Each half of our cargo drone's tailplane needs a moving rear edge that swings 25 degrees up and down. We build 120 a year.

Take the hinge line as datum and measure outboard from the aircraft's centreline. The hinges are plain bushes of 8 mm bore, one in a root rib whose outer face is at 200 mm, one in a tip rib whose inner face is at 1,495 mm. Each bush has a flange 1 mm thick, which lies on that face. An 8 mm thick drive lever fills the space from 201.5 to 209.5 mm. It must be fixed to your part so that it cannot turn on it, and passes up to 40 N m.

The fixed skins end 18 mm ahead of the hinge. The tailplane is 30 mm deep at the hinge and its sides meet 120 mm behind it. Cruise is at 250 km/h, in rain, and any slack at the lever invites flutter.

The section is the same from end to end, so I extrude it in 6063-T6 and only saw and drill it. The length is 1,284 mm, which leaves 1.5 mm to the tip rib and 0.5 mm to the flange of its bush.

The nose is round about the hinge with a 15 mm radius. It fills the tailplane's depth and keeps 3 mm from the fixed skins at every angle. Two straight sides run back to an edge 2 mm thick, cut off 112 mm behind the hinge. The walls are 1.5 mm, with two inner webs.

Each web carries a round boss with a small port along it, 7 mm at the hinge and 5 mm at 45 mm behind. The ports guide the drills. Both ends are reamed to 8 mm for hinge pins, and the root to 6 mm for a dowel through the lever. At 40 N m the dowel bears 40 / 0.045 = 890 N, or 31 MPa in shear. I ream lever and elevator together, so the pins leave almost no slack. There is no balance weight; flutter must be tested.

The part in CadQuery (millimetres):

```python
"""Elevator. The origin lies on the hinge line at the root end, 209.5 mm from the aircraft's centreline; x runs aft, z outboard."""

import math
import cadquery as cq

TAIL_SPAN = 3000
HINGE_RIB = 5
FLAP_CHORD = 120
FLAP_NOSE = 15
FLAP_WALL = 1.5
FLAP_PORT = 45
FLAP_ROOT = 200
FLAP_PLAY = 1.5
HORN = 8
PIN = 8
PIN_LENGTH = 40
DOWEL = 6

TAIL_TIP = TAIL_SPAN / 2 - HINGE_RIB
FLAP_START = FLAP_PLAY + HORN
ELEVATOR_LENGTH = TAIL_TIP - FLAP_PLAY - FLAP_ROOT - FLAP_START
PIN_DEPTH = PIN_LENGTH - 6


def flap_outline(depth, back):
    """A round nose and two straight sides, cut off at back."""
    half = math.asin(FLAP_NOSE / FLAP_CHORD)
    radius = FLAP_NOSE - depth
    x, y = radius * math.sin(half), radius * math.cos(half)
    tail = (FLAP_CHORD - back) * math.tan(half) - depth / math.cos(half)
    return (
        cq.Workplane("XY")
        .moveTo(x, y)
        .threePointArc((-radius, 0), (x, -y))
        .lineTo(back, -tail)
        .lineTo(back, tail)
        .close()
    )


def rod(x, z, d, length):
    return cq.Workplane("XY", origin=(x, 0, z)).circle(d / 2).extrude(length)


webs = (
    cq.Workplane("XY")
    .pushPoints([(0, 0), (FLAP_PORT, 0)])
    .rect(FLAP_WALL + 0.5, 40)
    .extrude(ELEVATOR_LENGTH)
)
room = (
    flap_outline(FLAP_WALL, FLAP_CHORD - 24)
    .extrude(ELEVATOR_LENGTH)
    .cut(webs)
    .cut(rod(0, 0, PIN + 4, ELEVATOR_LENGTH))
    .cut(rod(FLAP_PORT, 0, DOWEL + 4, ELEVATOR_LENGTH))
)

result = (
    flap_outline(0, FLAP_CHORD - 8)
    .extrude(ELEVATOR_LENGTH)
    .cut(room)
    .cut(rod(0, 0, PIN - 1, ELEVATOR_LENGTH))
    .cut(rod(FLAP_PORT, 0, DOWEL - 1, ELEVATOR_LENGTH))
    .cut(rod(0, 0, PIN, PIN_DEPTH - HORN + 2))
    .cut(rod(0, ELEVATOR_LENGTH, PIN, -(PIN_DEPTH + 2)))
    .cut(rod(FLAP_PORT, 0, DOWEL, 18))
)
```
